- Braces the foot of a gantry column against sideways sway. One stands on each side of each of two columns.
- Datum: y rearward from the column's front face, z up from the deck, x outward from the column's side.
- Column: 50 wide, 60 deep, 240 high. It has two M8 screws of its own, both on its centreline, so it is weak sideways. Its side has M6 threads at y 30, z 45 and 88.
- The deck is 25.4 thick. An M8 screw comes up through it at x 8, y 60.
- One gusset's outer side also rests against a locating pin in the deck.
- A cable clip needs an M5 thread facing forward, low down.
- Load: an 8 kg head, 208 above the deck, stops at 25 m/s². That is 200 N, shared by two columns.
- Room: 23 outward, to a fume fan; 17 behind the column, to a clip on the fume hose; 125 high.
- 240 a year.

Each column takes 100 N at 208 mm, a moment of 20.8 N m. Its own screws lie in line and resist this poorly. With a gusset on each side, the outer screws are 66 mm apart and take 20,800/66 = 315 N each, which is little for M8.

I mill the piece from 6061 block: it must meet column and deck squarely, and both contact faces are flat. It is 16 mm thick, which leaves 4 mm of metal on each side of the M8 thread. That thread is 18 mm deep, entered from below.

The foot is 72 mm deep, so 8 mm of metal remains behind the screw. Above 30 mm the back slopes in to 50 mm at the top, 105 mm up. That height takes in both M6 screws, which pass through 6.6 mm holes. The M5 thread for the clip is in the front edge, 21 mm up.

The part in build123d (millimetres):

```python
"""Gusset. Here x = 0 is the middle of its thickness, 8 mm out from the column's side."""

from build123d import *

def pair(half, middle=0):
    return (middle - half, middle + half)


def span(ends):
    return max(ends) - min(ends)


PITCH = {3: 0.5, 4: 0.7, 5: 0.8, 6: 1, 8: 1.25, 12: 1.75, 16: 2}
TAP_DRILL = {3: 2.5, 4: 3.3, 5: 4.2, 6: 5, 8: 6.8, 12: 10.2, 16: 14}
CLEAR = {3: 3.4, 4: 4.5, 5: 5.5, 6: 6.6, 8: 9}
COLUMN = (50, 60)
GUSSET, GUSSET_SCREWS, GUSSET_BOLT = (16, 72, 105), [(30, 45), (30, 88)], 60
WAYS = {"+x": (1, 0, 0), "-x": (-1, 0, 0), "+y": (0, 1, 0), "-y": (0, -1, 0), "+z": (0, 0, 1), "-z": (0, 0, -1)}
DOWN = (Align.CENTER, Align.CENTER, Align.MAX)
CUT = Mode.SUBTRACT


def point(axis, level, spot):
    """The point at that level along the axis; spot holds the other two coordinates, in x, y, z order."""
    k = "xyz".index(axis)
    return Vector(*spot[:k], level, *spot[k:2])


def on(face, level, spots=((0, 0),)):
    """Places on a face that looks along "+x", "-z" and so on; each has its z pointing out of the face."""
    across = (0, 1, 0) if face[1] == "x" else (1, 0, 0)
    return [Location(Plane(point(face[1], level, spot), across, WAYS[face])) for spot in spots]


def holes(places, d, depth):
    with Locations(*places):
        Cylinder(d / 2, depth, align=DOWN, mode=CUT)


def drilled(places, d, depth):
    """Blind holes that end in the drill's point."""
    holes(places, d, depth)
    with Locations(*[place * Pos(0, 0, -depth) for place in places]):
        Cone(0, d / 2, 0.3 * d, align=DOWN, mode=CUT)


def tapped(places, m, depth):
    """Blind threads, drilled three pitches deeper."""
    holes(places, m, depth)
    drilled(places, TAP_DRILL[m], depth + 3 * PITCH[m])


def outline_face(corners, radii):
    face = Face(Wire.make_polygon(corners))
    for corner, radius in zip(corners, radii):
        if radius:
            face = face.fillet_2d(radius, [face.vertices().sort_by_distance(corner)[0]])
    return face


def slab(axis, levels, outline, mode=Mode.ADD):
    """An outline extruded along the axis between two levels; a corner's third number is its radius."""
    face = outline_face([point(axis, min(levels), p) for p in outline], [p[2] if len(p) > 2 else 0 for p in outline])
    extrude(face, span(levels), dir=WAYS["+" + axis], mode=mode)


with BuildPart() as part:
    t, deep, high = GUSSET
    slab("x", pair(t / 2), [(0, 0), (deep, 0), (deep, 30), (COLUMN[1] - 10, high), (0, high)])
    holes(on("+x", t / 2, GUSSET_SCREWS), CLEAR[6], t)
    tapped(on("-z", 0, [(0, GUSSET_BOLT)]), 8, 18)
    tapped(on("-y", 0, [(0, 21)]), 5, 8)  # for a cable clip

result = part.part
```
